The battery of a walking exoskeleton stands on the controller box, against a spine tube 40 mm wide. Bolts hold its foot. Your part sits above it, guides its top as it slides in forward, and keeps it from tipping back.

Take heights from the pack's nominal top and depths rearward from the tube's rear face. Two M4 threads lie behind the tube's 2 mm wall, 10 mm either side of the middle, at height 21. In the pack's top is a groove 21 wide and 4 deep; its rear wall is at depth 18.5, and it is open and flared toward the tube. The pack's length varies by 0.6 mm either way.

When the pack is knocked rearward, its top pushes up with about 50 N. The part stays on the spine when the pack comes off. It is worn against chair backs. We need 50 a year.

A pack that tips back about its foot's rear edge must first lift its front top edge. A block just above that edge stops it, so the underside lies 0.3 mm over the pack and reaches 27 mm rearward.

A tongue 20 wide and 6 thick hangs 3.5 mm below. It leaves 0.5 mm on each side of the groove, and steers the pack as it slides in.

The body is 35 wide and 29 high, with its back sloped into a wedge and its side edges chamfered, so that it does not catch on a chair. Sintered PA12 gives this shape at 50 a year without tooling.

The screw holes are slots that allow 0.8 mm up or down, more than the pack's 0.6. Counterbores sink the heads and leave 5 mm of nylon beneath them. With only 300 N in each screw, friction holds 2 × 300 × 0.2 = 120 N, against 50.

The part in CadQuery (millimetres):

```python
"""Battery catch. The wedge under which the battery slides in; it stays on the spine, and its slots take up the case's length.
The origin lies in the middle of the tube's rear face, 0.3 above the pack's nominal top; y points up, z rearward."""

import cadquery as cq

SIDES = {1: "right", -1: "left"}
CLEARANCE = {2: 2.4, 3: 3.4, 4: 4.5, 5: 5.5, 6: 6.6}
HEIGHT_SCREW_Z = 1314
SPINE_SCREW_X = 10
BOX_HEIGHT = 1036
BOX = (196, 106, 34)
BATTERY_H = 204
CATCH_W, CATCH_H, CATCH_T = 35, 29, 27
CATCH_TONGUE, CATCH_TONGUE_Z, CATCH_SLOT = (20, 3.5), (12, 18), 1.6

BATTERY_TOP = BOX_HEIGHT + BOX[1] / 2 + BATTERY_H + 0.3
CATCH_HOLES = [(s * SPINE_SCREW_X, HEIGHT_SCREW_Z - BATTERY_TOP) for s in SIDES]
CATCH_SEAT = (7.6, CATCH_T - 5)

wedge = (
    cq.Workplane("YZ")
    .polyline([(0, 0), (CATCH_H, 0), (CATCH_H, 8), (6, CATCH_T), (0, CATCH_T)])
    .close()
    .extrude(CATCH_W / 2, both=True)
    .faces(">(0, 1, 1)")
    .edges("|X")
    .fillet(3)
    .faces("<X or >X")
    .edges()
    .chamfer(1.2)
)

tongue = (
    cq.Workplane("XY", origin=(0, -CATCH_TONGUE[1], CATCH_TONGUE_Z[0]))
    .box(CATCH_TONGUE[0], CATCH_TONGUE[1] + 2, CATCH_TONGUE_Z[1] - CATCH_TONGUE_Z[0], centered=(True, False, False))
    .edges("|Z")
    .fillet(1)
)

result = wedge.union(tongue)
for d, deep in ((CLEARANCE[4], CATCH_T), CATCH_SEAT):
    slots = (
        cq.Workplane("XY", origin=(0, 0, CATCH_T))
        .pushPoints(CATCH_HOLES)
        .slot2D(CATCH_SLOT + d, d, 90)
        .extrude(-deep)
    )
    result = result.cut(slots)
```
